Dust and splashes must not enter the electrics through the joint between a plastic cover and the hoist's cast frame. The joint needs a seal, IP54.

The cover's rim is 3.5 mm thick and faces a flat end wall, 2.7 mm away. Radial screws fix that gap; they do not pull the cover toward the wall.

Measured from the drum's axis, the rim's outer sides are at:
- front 141 mm
- bevel 124 mm, facing 33° below the front
- bottom 145 mm
- back 165 mm
- top 142 mm

Outer corner radii, from front/bevel round to top/front: 34, 40, 50, 36 and 36 mm. A lip of the frame stands inside the rim, as close as 0.2 mm under the screws. The cover comes off for service. We need 200 a year.

Since the screws do not press the joint shut, the seal must fill a fixed gap with little force. Closed-cell foam does that and keeps water out of its own section. A solid rubber strip would push the cover away.

The foam is 4 mm thick and closes to 2.7 mm, a squeeze of about a third. That leaves room for error in a moulded rim and a painted casting.

It is cut from sheet as one closed ring, so no butt joint can leak. The ring follows the rim's five sides and is 4 mm wide: flush with the rim's inner edge, just clear of the frame's lip, and 0.5 mm proud outside. The rim therefore lands fully on foam where the ring sits up to 0.5 mm inward. Inside there is nothing to spare: where the ring sits 0.5 mm outward, 3 mm of the rim's 3.5 mm still lands on foam. The corners run parallel to the rim's own radii.

The part in FreeCAD (millimetres):

```python
"""Short gasket."""

import math
import FreeCAD as App
import Part
from FreeCAD import Vector


def sin(a):
    return math.sin(math.radians(a))


def cos(a):
    return math.cos(math.radians(a))


def outline(corners):
    """A face through corners (x, y, radius)."""
    points = [Vector(x, y, 0) for x, y, r in corners]
    arcs = []
    for i, (x, y, r) in enumerate(corners):
        p = points[i]
        u = (points[i - 1] - p).normalize()
        v = (points[(i + 1) % len(points)] - p).normalize()
        half = u.getAngle(v) / 2
        setback = r / math.tan(half)
        middle = p + (u + v).normalize() * (r / math.sin(half) - r)
        arcs.append((p + u * setback, middle, p + v * setback))
    edges = []
    for i, (start, middle, end) in enumerate(arcs):
        edges.append(Part.LineSegment(arcs[i - 1][2], start).toShape())
        edges.append(Part.Arc(start, middle, end).toShape())
    return Part.Face(Part.Wire(edges))


BEVEL = 33
SIDES = {"front": 180, "bevel": 180 + BEVEL, "bottom": 270, "back": 360, "top": 450}
CORNER_R = (34, 40, 50, 36, 36)  # after each side
SHORT_COVER = ((-130.7, 141, 124, 145, 165, 142), (-244, 137, 116, 139, 161, 138))
COVER_WALL = 3.5
GASKET_T = 4


def corners_of(section, inset):
    """Where each side meets the next."""
    lines = [(a, d - inset) for a, d in zip(SIDES.values(), section[1:])]
    pairs = zip(lines, lines[1:] + lines[:1])
    return [Vector((d * sin(b) - e * sin(a)) / sin(b - a), (e * cos(a) - d * cos(b)) / sin(b - a), section[0]) for (a, d), (b, e) in pairs]


section = SHORT_COVER[0]

outer, inner = [
    outline([(p.x, p.y, r - inset) for p, r in zip(corners_of(section, inset), CORNER_R)]).extrude(Vector(0, 0, GASKET_T))
    for inset in (-0.5, COVER_WALL)
]

result = outer.cut(inner)
Part.show(result)
```
